Two lip seals surround a pump's piston. This ring sits between them, supports the first and leads away whatever weeps past it.

Interfaces, from the open end of the housing's recess:
- Recess 15.5 mm across and 4 mm deep, with a step at its floor down to a 14 mm bore that holds the second seal. A 0.3 mm chamfer opens this bore to 14.6 mm at the step.
- The first seal, 10 mm inside and 14 mm outside, rests its back on the ring at the open end.
- A drain, 3 mm wide, leaves the recess on one side, from 0 to 3 mm deep. The ring may be fitted at any angle.
- The piston is 10 mm across, ceramic, and must not touch the ring.

Pressure on the first seal reaches 22 bar in a blockage. The liquid is water based. Yearly need: 2,400.

At 22 bar the seal pushes on the ring with 2.2 × 75 = 166 N, which passes to the narrow step at the recess's floor. The contact there is about 20 mm², so it sees some 8 MPa. PPSU carries that easily, takes up little water and can't scratch the piston.

The ring fills the recess: 15.46 mm outside and 4 mm long. Its 10.4 mm bore leaves 0.2 mm round the piston, enough not to touch yet small enough to support the seal's back.

A groove 2 mm wide runs round the middle, down to 13.5 mm diameter. One 1.5 mm drilling straight across opens the bore to it on both sides. Liquid can reach the drain from any angle, so the assembler needn't line anything up. The ring is also the same both ways round.

The model, in build123d:

```python
"""Lantern ring. It backs the first seal, and lets what weeps past it out to the housing's drain."""

from build123d import *

SLIP = 0.04
LANTERN_D, LANTERN_BORE, LANTERN_L, LANTERN_GROOVE, WEEP_HOLE = 15.5, 10.4, 4, (13.5, 2), 1.5  # between the two seals


def outline(plane, *points):
    with BuildSketch(plane) as sketch:
        with BuildLine():
            Polyline(*points, close=True)
        make_face()
    return sketch.sketch


def half_section(*points):
    """A section in (radius, z), to be revolved about Z."""
    return outline(Plane.XZ, *points)


def facing(at, way):
    return Plane(origin=at, z_dir=way).location


r, bore, root, land = (LANTERN_D - SLIP) / 2, LANTERN_BORE / 2, LANTERN_GROOVE[0] / 2, (LANTERN_L - LANTERN_GROOVE[1]) / 2
with BuildPart() as lantern:
    revolve(half_section((bore, 0), (r, 0), (r, land), (root, land), (root, LANTERN_L - land), (r, LANTERN_L - land), (r, LANTERN_L), (bore, LANTERN_L)), Axis.Z)
    with Locations(facing((0, 0, LANTERN_L / 2), (0, 1, 0))):
        Cylinder(WEEP_HOLE / 2, LANTERN_D, mode=Mode.SUBTRACT)

result = lantern.part
```
